This plate lies on the end of a beam and carries the return pulley of a belt drive. Datum: pulley axis and beam top; x points along the belt toward the motor.

Below the plate hangs a bearing housing, 40 mm across, with four M3 threads on a 32 mm circle at 45 degrees. The upper bearing lies flush with the housing's top and has to be kept in: it is 22 mm outside, its outer ring's bore is 13.1 mm and its inner ring's rim 12.5 mm. An 8 mm spindle comes up through it. The pulley's hub, 17 mm across, starts 4.4 mm above the beam.

The beam takes M4 screws at x -23 and -4, y -39 and +51. It ends at x -32, and another part's foot starts at x 30. The belt pulls 124 N, and 500 N in a crash, 20 mm above the beam. Twenty a year.

With 4.4 mm under the pulley's hub, the plate has to be thin and flat. I use 5052-H32 sheet, 3.42 mm thick, which leaves 1 mm below the hub. All eight screws are countersunk, so nothing stands above the surface.

The central hole does a second job. At 18 mm it covers the bearing's outer ring by 2 mm all round and stays well clear of the turning inner ring, so the plate itself keeps the bearing in.

The outline runs from x -34 to 26, stopping 4 mm before the neighbouring foot, and is 116 mm wide to reach both rows of beam screws. One corner is notched. Laser cutting gives outline and central hole; the screw holes are drilled and countersunk afterwards. The plate is tumbled and anodised.

The part in build123d (millimetres):

```python
"""Left plate. Its origin is on the return spindle."""

import math
from build123d import *

SLOT_PITCH = 30
INNER_SLOT, OUTER_SLOT = SLOT_PITCH / 2, 1.5 * SLOT_PITCH
BELT_PITCH = 3
BELT_BACK = 1.2
PITCH_LINE = 0.381
DRIVE_TEETH, RETURN_TEETH = 32, 16  # tooth counts
DRIVE_R, RETURN_R = (n * BELT_PITCH / math.tau - PITCH_LINE for n in (DRIVE_TEETH, RETURN_TEETH))
ROLLER_Y = INNER_SLOT
ROLLER_D = 25
STRAND_Y = ROLLER_Y - ROLLER_D / 2  # the back of the strand that the cart grips
RETURN_X, RETURN_Y = -718, STRAND_Y - BELT_BACK - RETURN_R
END_PLATE_T, END_PLATE_W = 3.42, 116
LEFT_PLATE_X, LEFT_NOTCH = (-752, -692), (-711, -38)
LEFT_SCREWS_X = (-741, -722)
HOUSING_PCD = 32
LIP_D = 18
CLEARANCE = {3: 3.4, 4: 4.5, 5: 5.5, 6: 6.6}
SIDES = (-1, 1)


def polar(radius, angle):
    return radius * math.cos(math.radians(angle)), radius * math.sin(math.radians(angle))


def countersink(d, depth):
    """A clearance hole for an ISO 10642 head."""
    CounterSinkHole(CLEARANCE[d] / 2, 1.12 * d, depth, counter_sink_angle=90)


LEFT_SCREWS = [(x, s * OUTER_SLOT) for x in LEFT_SCREWS_X for s in SIDES]
HOUSING_SCREWS = [polar(HOUSING_PCD / 2, a) for a in (45, 135, 225, 315)]

(x0, x1), (notch_x, notch_y) = LEFT_PLATE_X, LEFT_NOTCH
half = END_PLATE_W / 2
outline = [(x0, -half), (notch_x, -half), (notch_x, notch_y), (x1, notch_y), (x1, half), (x0, half)]
with BuildPart() as plate:
    with BuildSketch() as sketch:
        Polygon(*[(x - RETURN_X, y - RETURN_Y) for x, y in outline], align=None)
        fillet(sketch.vertices(), 2)
        Circle(LIP_D / 2, mode=Mode.SUBTRACT)
    extrude(amount=END_PLATE_T)
    with Locations(*[(x - RETURN_X, y - RETURN_Y, END_PLATE_T) for x, y in LEFT_SCREWS]):
        countersink(4, END_PLATE_T)
    with Locations(*[(x, y, END_PLATE_T) for x, y in HOUSING_SCREWS]):
        countersink(3, END_PLATE_T)

result = plate.part
```
